- Holds a 3.3 g video camera and lets the pilot set its angle by hand.
- Datum: pivot axis at mid-width, X along the lens, Z up.
- Camera, fitted from behind: lens 9.6 mm across at z 2.6, its front at x 12.4. Front board 13.2 × 11.6 mm, front face at x 1.8; rear board up to z 9.6; pin headers between them out to y ±6. An aerial, 1.8 mm thick, rises at x −2; wires leave low at the back.
- Canopy cheeks at y ±9.8, with a 1.4 mm screw through each that reaches in to y ±6.6.
- Stops: cheek faces 2.6 mm behind the pivot, met at 10° up; roof ribs at y ±8, 4 mm behind it, met at 45°.
- A strap closes the back at x −4 with two 1.2 mm screws, 4 mm deep, at y ±8.2, z 2.6.
- Wired board 7.1 mm below the pivot.
- 40,000 a year.

The camera enters from behind, so the pod is a shell open at the back and below, moulded in PP and pulled along the lens. The walls are 0.9 mm. Slides form the vents, the ears, the pivot pads with their holes, and the flanks' 0.2 mm brows, whose rear edges would catch in a pull along the lens.

Inside, ribs meet the front board at x 1.8, and side blocks leave it about 0.15 mm a side. The same blocks take the screws: 1.1 mm pilots at the pivot, 1.0 mm for the strap. The pivot screws end 0.6 mm short of the headers. The lens hole is 9.8 mm, and a slot in the roof lets the aerial in.

Pads at y ±9.8 fill the space between the cheeks, so the screws clamp without bending them. Two ears reach y ±10.8 and stop the pod at 10°; its flat back stops it at 45°.

The lower rear corners are cut off. Whole, they would swing 5.4 mm below the pivot at 45°; cut, 3.5 mm, which leaves the wires about 3.6 mm.

CAD program (build123d, mm):

```python
"""Camera pod."""

import functools
from build123d import *

SIDES = (1, -1)
DRAFT = 1
PILOT_D = 1
PIVOT_PAD_D = 3.4
CHEEK_Y = 9.8
PIVOT_PILOT_D = 1.1
POD_VENT_R = 0.5
POD_WALL, POD_BACK, POD_FACE, POD_EDGE, LENS_Z = 0.9, -4, 10.6, 0.5, 2.6
POD_ROWS = [  # x; underside z; half width below; shoulder y, z; crown z
    (POD_BACK, -3.6, 9.6, 8.5, 10.6, 12.7),
    (1.8, -3.5, 9.5, 8.3, 10.3, 12.4),
    (6.2, -3.4, 8.2, 7.2, 9.1, 11.2),
    (POD_FACE - POD_EDGE, -3.3, 6.4, 5.8, 7.4, 9.3),
]
POD_WAIST_Z, POD_SHOULDER_R = 5, 1.4
POD_BROW, BROW_RISE = [(8.6, 5.4), (7.8, 6.9), (3, 8.8), (1.4, 7.8), (4.4, 5.4)], 0.2  # x, z on each flank
POD_VENTS = [[(-2.8, 2.6), (1.6, 2.6), (2.2, 4.4), (-1, 6.8), (-2.8, 6.4)], [(3.8, 2.8), (5, 2.8), (5.2, 5), (3.8, 5.8)]]
WHIP_SLOT_W, WHIP_SLOT_TO = 2.4, 1
BLOCK_Y, RIB_Y, RIB_T, RIB_Z = 6.8, 5, 0.8, (-1.2, 4.2)  # blocks and ribs that seat the camera
STRAP_SCREW_Y, STRAP_PILOT_DEPTH = 8.2, 4.6
HEEL_CUT = [(POD_BACK, -1), (0.2, -3.8), (POD_BACK, -3.8)]  # the walls' rear corners swing clear of the wires on the flight controller
BACK_H = 5
LENS_D = 9.6
LENS_PLAY = 0.2
CAMERA_BOARD_T = 0.8
SENSOR_X = 1
SENDER_TOP = 9.6
EAR_T, EAR_H, EAR_Y, EAR_Z = 1.4, 2, 10.8, 1.2  # at the pod's back: they meet the cheeks when it is lowest


def flipped(points, side):
    return [(x, side * y) for x, y in points][::side]


def pod_section(row, inset):
    x, bottom, half, ys, zs, crown = row
    left = [Vector(x, half - inset, bottom - inset), Vector(x, half - inset, POD_WAIST_Z), Vector(x, ys - inset, zs - inset)]
    right = [Vector(x, -p.Y, p.Z) for p in left]
    roof = Edge.make_spline([left[-1], Vector(x, 0, crown - inset), right[-1]])
    section = Face(Wire([roof, *Wire.make_polygon([*right[::-1], *left], close=False).edges()]))
    return section.fillet_2d(POD_SHOULDER_R - inset, section.vertices().sort_by(Axis.Z)[-2:])


@functools.cache
def pod_form(inset):
    """The closed pod with its bevelled face, or its hollow."""
    with BuildPart() as form:
        loft([pod_section(row, inset) for row in POD_ROWS[:2]])
        loft([pod_section(row, inset) for row in POD_ROWS[1:]])
        if inset:
            split(bisect_by=Plane.YZ.offset(POD_FACE - inset), keep=Keep.BOTTOM)
        else:
            _, bottom, *outline = POD_ROWS[-1]
            loft([pod_section(POD_ROWS[-1], 0), pod_section((POD_FACE, bottom + 2 * POD_EDGE, *outline), POD_EDGE)])
    return form.part


@functools.cache
def pod_room():
    """The hollow, open below and behind, less the screw blocks and ribs; with the slot for the whip."""
    depth = POD_FACE - POD_BACK
    with BuildPart() as room:
        add(pod_form(POD_WALL))
        with BuildSketch(Plane.YZ.offset(POD_BACK)):
            with Locations((0, (RIB_Z[0] + RIB_Z[1]) / 2)), GridLocations(2 * BLOCK_Y + BACK_H, 0, 2, 1):
                Rectangle(BACK_H, RIB_Z[1] - RIB_Z[0] + 2 * RIB_T)
        extrude(amount=depth, taper=-DRAFT / 2, mode=Mode.SUBTRACT)
        with BuildSketch(Plane.YZ.offset(SENSOR_X + CAMERA_BOARD_T)):
            with Locations(*((0, z) for z in RIB_Z)), GridLocations(2 * RIB_Y + BACK_H, 0, 2, 1):
                Rectangle(BACK_H, RIB_T)
        extrude(amount=depth, taper=-DRAFT / 2, mode=Mode.SUBTRACT)
        with BuildSketch(Plane.XY.offset(SENDER_TOP)):
            with Locations((POD_BACK, 0)):
                Trapezoid(WHIP_SLOT_W + 0.4, WHIP_SLOT_TO - POD_BACK, 90 - 2 * DRAFT, rotation=-90, align=(Align.CENTER, Align.MIN))
        extrude(amount=BACK_H)
        with BuildSketch(Plane.XZ):
            Polygon(*HEEL_CUT, align=None)
        extrude(amount=CHEEK_Y, both=True)
    return room.part


@functools.cache
def pod_vents():
    with BuildPart() as vents:
        with BuildSketch(Plane.XY.offset(SENDER_TOP - 1)) as outline:
            for side in SIDES:
                for vent in POD_VENTS:
                    Polygon(*flipped(vent, side), align=None)
            fillet(outline.vertices(), POD_VENT_R)
        extrude(amount=BACK_H, dir=(0, 0, 1))
    return vents.part


@functools.cache
def pod_outside():
    """The closed pod with its brows, the pads that the cheeks clamp, and its ears."""
    with BuildPart() as brow:
        with BuildSketch(Plane.XZ) as outline:
            Polygon(*POD_BROW, align=None)
            fillet(outline.vertices(), POD_VENT_R)
        extrude(amount=CHEEK_Y, dir=(0, 1, 0))
        add(Pos(0, BROW_RISE) * pod_form(0), mode=Mode.INTERSECT)
        mirror(about=Plane.XZ)
    with BuildPart() as pod:
        add([pod_form(0), brow.part])
        with BuildSketch(Plane.XZ):
            Circle(PIVOT_PAD_D / 2)
            Rectangle(-POD_BACK, PIVOT_PAD_D, align=(Align.MAX, Align.CENTER))
        extrude(amount=CHEEK_Y, both=True)
        with Locations((POD_BACK, 0, EAR_Z)):
            Box(EAR_T, 2 * EAR_Y, EAR_H, align=(Align.MIN, Align.CENTER, Align.MIN))
    return pod.part


def pivot_places(y):
    """On the pivot's axis at both sides, each with its Z pointing outward."""
    return [Location((0, side * y, 0), (-90 * side, 0, 0)) for side in SIDES]


def strap_places(x):
    """At the strap's screws, each with its Z pointing back."""
    return [Location((x, side * STRAP_SCREW_Y, LENS_Z), (0, -90, 0)) for side in SIDES]


@functools.cache
def make_camera_pod():
    with BuildPart() as pod:
        add(pod_outside())
        add([pod_room(), pod_vents()], mode=Mode.SUBTRACT)
        with Locations(Location((POD_FACE, 0, LENS_Z), (0, 90, 0))):
            Hole((LENS_D + LENS_PLAY) / 2, POD_WALL)
        with Locations(*pivot_places(CHEEK_Y)):
            Hole(PIVOT_PILOT_D / 2, CHEEK_Y - RIB_Y)
        with Locations(*strap_places(POD_BACK)):
            Hole(PILOT_D / 2, STRAP_PILOT_DEPTH)
    return pod.part


result = make_camera_pod()
```
